This holds two equal bevel gears at right angles in a robot's wheel drive. Their common apex is the origin: X runs out along the axle, Y along the motor, Z up.

- A flanged bearing, 15 x 21 x 4 with a 23 x 0.8 flange, carries the output gear. Its flange bears outwards at X = 19.55, within 0.03.
- An adapter lands at X = 25.4 with a 20.96 pilot, 2 high, and four M3 screws on a 28 circle. Four screw tips may touch that face at Y ±19.05, Z ±6.35.
- An idle bush, 20.9 across, sits opposite; its flange lies inside at X = -19.05, with two M3 screws at Z ±14.
- The motor's mount lands at Y = 25.4 or -25.4, depending on the corner: pilot 28.54, four 10-32 screws at X ±19.05, Z ±15. The motor brings in a gear 28.3 across.

The mesh force is 106 N. Nothing passes X = -35. Bearing and output gear must go in after the housing is made. 4,000 a year, indoors.

Bearing and output gear need a way in that isn't the motor's, so I leave top and bottom open. That suits a hollow 6061 section, sawn to length and then milled on four sides. It measures 50.8 x 50.8 x 38.1 mm with 6.35 mm walls, which puts the inner faces at 19.05.

The bearing's place sets the mesh, and a raw inner wall wouldn't hold 0.03 mm. A 23.6 mm spot face, 0.5 deep, brings the seat to 19.55. It is cut in the same set-up as the 21.02 mm bore. The bearing's ring is thin, so the bore is a slip fit for bonding.

Both Y ends get a 28.6 mm opening, 0.3 wider than the gear, and four 10-32 threads 7.6 mm deep. One part then fits every corner. Both side walls have eight M3 holes on the 28 mm circle, drilled through in line. Shallow 6.4 mm pockets on the adapter face give the screw tips 1 mm of room.

The model, in build123d:

```python
"""Bevel housing. The axle lies along X with the adapter on +X; the motor fits either end of Y."""

from math import radians, tan
from build123d import *

INCH = 25.4
GRID = INCH / 2
LEAD_IN = 0.4
NO10 = 0.19 * INCH
NO10_CORE = 4.05
NO10_POINT = NO10_CORE / 2 * tan(radians(20))  # of a 140 degree drill
M3 = 3.0
M3_COUNTERBORE = 6.4
PORT_PITCH = 3 * GRID
BOX, BOX_H, BOX_WALL, BOX_CORNER = 2 * INCH, 1.5 * INCH, INCH / 4, 4.0
BOX_INSIDE = BOX / 2 - BOX_WALL
BOX_OPENING, BOX_SEAT = 28.6, 21.02  # the seat is a slip fit, in which the F6702 bearing is bonded
SPOT_FACE_D, SPOT_FACE = 23.6, 0.5  # under the bearing's flange
BOX_SCREWS_X, BOX_SCREWS_Z = 3 * GRID, 30.0
BOX_TAP, BOX_DRILL, TIP_RELIEF = 7.6, 8.8, 1.0
FACE_CIRCLE = 28.0  # M3 holes of housing, adapter, mount and motor


def section(*points):
    """Half section (radius, z), for a revolve about Z."""
    with BuildSketch(Plane.XZ) as half:
        Polygon(*points, align=None)
    return half.sketch


def blind_thread(thread_depth, drill_depth):
    """The room of a blind 10-32 hole that goes down from z = 0."""
    with BuildPart() as room:
        revolve(section((0, 0), (NO10 / 2, 0), (NO10 / 2, -thread_depth), (NO10_CORE / 2, -thread_depth),
                        (NO10_CORE / 2, -drill_depth), (0, -drill_depth - NO10_POINT)), Axis.Z)
    return room.part


with BuildPart() as housing:
    with BuildSketch():
        Rectangle(BOX, BOX)
        RectangleRounded(2 * BOX_INSIDE, 2 * BOX_INSIDE, BOX_CORNER, mode=Mode.SUBTRACT)
    extrude(amount=BOX_H / 2, both=True)
    with BuildSketch(Plane.YZ):
        Circle(BOX_SEAT / 2)  # seats of the F6702 bearing and the bush
        with PolarLocations(FACE_CIRCLE / 2, 8):
            Circle(M3 / 2)
    extrude(amount=BOX, both=True, mode=Mode.SUBTRACT)
    with BuildSketch(Plane.XZ):
        Circle(BOX_OPENING / 2)
    extrude(amount=BOX, both=True, mode=Mode.SUBTRACT)
    with Locations(Plane.YZ.offset(BOX_INSIDE).reverse()):
        Hole(SPOT_FACE_D / 2, SPOT_FACE)
    circles = housing.edges().filter_by(GeomType.CIRCLE)
    chamfer([e for e in circles if abs(2 * e.radius - BOX_SEAT) < 0.01 and e.arc_center.X > 0], LEAD_IN)
    circles = housing.edges().filter_by(GeomType.CIRCLE)
    chamfer([e for e in circles if abs(2 * e.radius - BOX_OPENING) < 0.01 and abs(e.arc_center.Y) > BOX_INSIDE + 1], LEAD_IN)
    thread = blind_thread(BOX_TAP, BOX_DRILL)
    for end in (Plane.XZ.offset(BOX / 2), Plane.XZ.reverse().offset(BOX / 2)):
        with Locations(end):
            with GridLocations(BOX_SCREWS_X, BOX_SCREWS_Z, 2, 2):
                add(thread, mode=Mode.SUBTRACT)
    with Locations(Plane.YZ.offset(BOX / 2)):
        with GridLocations(PORT_PITCH, GRID, 2, 2):
            Hole(M3_COUNTERBORE / 2, TIP_RELIEF)  # room for the tips of the four screws that come through the adapter

result = housing.part
```
